Two 6805 bearings (25 x 37 x 7 mm) carry a slowly turning hub in an aluminium housing, and something must keep their outer rings apart. The housing bore is 36.99 mm. Its shoulder and the clamping plate at the other end both leave a 34 mm opening. With the lower bearing seated, its upper face is the datum, and the next bearing must start 33 mm above it. A separate sleeve of 28.6 mm diameter turns with the hub inside this space and must not be touched. It is 33 mm long too, and a locknut clamps the inner rings against its ends. One goes into each of 300 machines a year.

This is a plain sleeve in compression, turned from 6061 tube so that it expands with the aluminium housing round it. Its length, 33 mm, is the only size that the bearings feel, and they feel it against the length of the inner sleeve: with inner and outer rings both clamped, any difference presses the balls endwise against their tracks. A general tolerance of ±0.3 mm on each sleeve would let them differ by 0.6 mm, where the bearings have a few hundredths of play at most. The drawing must therefore ask for both sleeves to be faced to the same length within 0.02 mm.

The outside is 36.8 mm, which leaves 0.19 mm in the bore: it slides in without force, and the bearings do the centring. The bore is 33.4 mm, so 2.4 mm remains all round the turning sleeve. The wall is 1.7 mm.

All four edges are broken by 0.3 mm. The end faces therefore bear from 34.0 to 36.2 mm diameter, starting on the same line as the housing's shoulder and the clamping plate, so the clamp force passes straight through the outer rings. Being symmetrical, it can go in either way up.

The part in FreeCAD (millimetres):

```python
"""Outer spacer."""

import FreeCAD as App
import Part
from FreeCAD import Vector

SLED_Z = 83
TOWER = (48, 56, 49)
SLED_TOP = SLED_Z + TOWER[2]
HUB_BEARINGS = (SLED_Z + 2, SLED_TOP - 7)  # 6805, 40 apart
SPACER_L = HUB_BEARINGS[1] - HUB_BEARINGS[0] - 7


def turned(section):
    points = [Vector(x, 0, z) for x, z in section]
    face = Part.Face(Part.makePolygon(points + points[:1]))
    return face.revolve(Vector(0, 0, 0), Vector(0, 0, 1), 360)


def ring_section(bore, outside, length, edge=0.3):
    """A sleeve with all four edges broken: the outside from the bottom up, then the bore from the top down."""
    a, b = bore / 2, outside / 2
    return [(b - edge, 0), (b, edge), (b, length - edge), (b - edge, length), (a + edge, length), (a, length - edge), (a, edge), (a + edge, 0)]


OUTER_SPACER = ring_section(33.4, 36.8, SPACER_L)

result = turned(OUTER_SPACER)
Part.show(result)
```
